We need a removable closure for the larger hand hole in the front of a switchgear plinth. Fitters take it off to reach the cables and floor anchors.

Measure x from the unit's left side and z from the floor. The hole runs from x 51 to 711 and z 48 to 237, in a flat 4 mm steel web. The web is tapped M6 at x 110, 291, 472 and 653 on z 257, and at x 32 and 730 on z 143. It is tapped M4 at the same four x on z 28.

The next closure starts at x 747. The plinth's side is at x 4, and its top at z 275. The web is flat only from z 8 to 267: there it bends forward into flanges, which stand 45 mm out from its face above and below the closure. Expect kicks and brooms, in a dry room. 300 a year.

The closure only has to cover a hole and survive a boot, so I make it a flat plate of 2 mm DC01, laser-cut and powder coated. No bends are needed: ten screws hold it against a 4 mm web, and the screws along the top and bottom are 181 mm apart.

It runs from x 16 to 746 and z 15 to 267, 730 × 252 mm. That laps the hole by 35 mm at each end, 30 above and 33 below. It leaves 1 mm to the next closure, so the two read as one panel. The upper edge ends where the web's upper bend begins, and the lower edge stays 7 mm above the lower bend, so the plate lies flat on the web.

The M6 holes are 6.6 mm and the M4 holes 4.5 mm, which gives play for the coating and for the welded plinth. Corners have a 1 mm radius. The plate weighs about 2.9 kg, so one person can hold it while starting the screws.

The model, in build123d:

```python
"""Long plinth plate, drawn lying flat: x is the brief's x, y is the brief's z, and the face against the web is on z = 0."""

from build123d import *

PLINTH_PLATES = ((16, 746), (747, 1174))
PLINTH_PLATE_Z = (15, 267)
PLINTH_SCREW_X = ((110, 291, 472, 653), (806, 961, 1116))
PLINTH_SCREW_Z = (28, 143, 257)
PLINTH_SCREW_EDGE = 16
T = 2
CUT = Mode.SUBTRACT


def rect(x0, x1, y0, y1, r=0, mode=Mode.ADD):
    with Locations(((x0 + x1) / 2, (y0 + y1) / 2)):
        if r:
            RectangleRounded(abs(x1 - x0), abs(y1 - y0), r, mode=mode)
        else:
            Rectangle(abs(x1 - x0), abs(y1 - y0), mode=mode)


def circles(points, d, mode=CUT):
    with Locations(*points):
        Circle(d / 2, mode=mode)


def plinth_screws(plate):
    """Upper and side screws (M6), and lower screws (M4) of one front plate."""
    (x0, x1), (low, middle, high) = PLINTH_PLATES[plate], PLINTH_SCREW_Z
    return ([*[(x, high) for x in PLINTH_SCREW_X[plate]], (x0 + PLINTH_SCREW_EDGE, middle), (x1 - PLINTH_SCREW_EDGE, middle)],
            [(x, low) for x in PLINTH_SCREW_X[plate]])


plate = 0

with BuildPart() as cover:
    with BuildSketch():
        rect(*PLINTH_PLATES[plate], *PLINTH_PLATE_Z, 1)
        for points, hole in zip(plinth_screws(plate), (6.6, 4.5)):
            circles(points, hole)
    extrude(amount=T)

result = cover.part
```
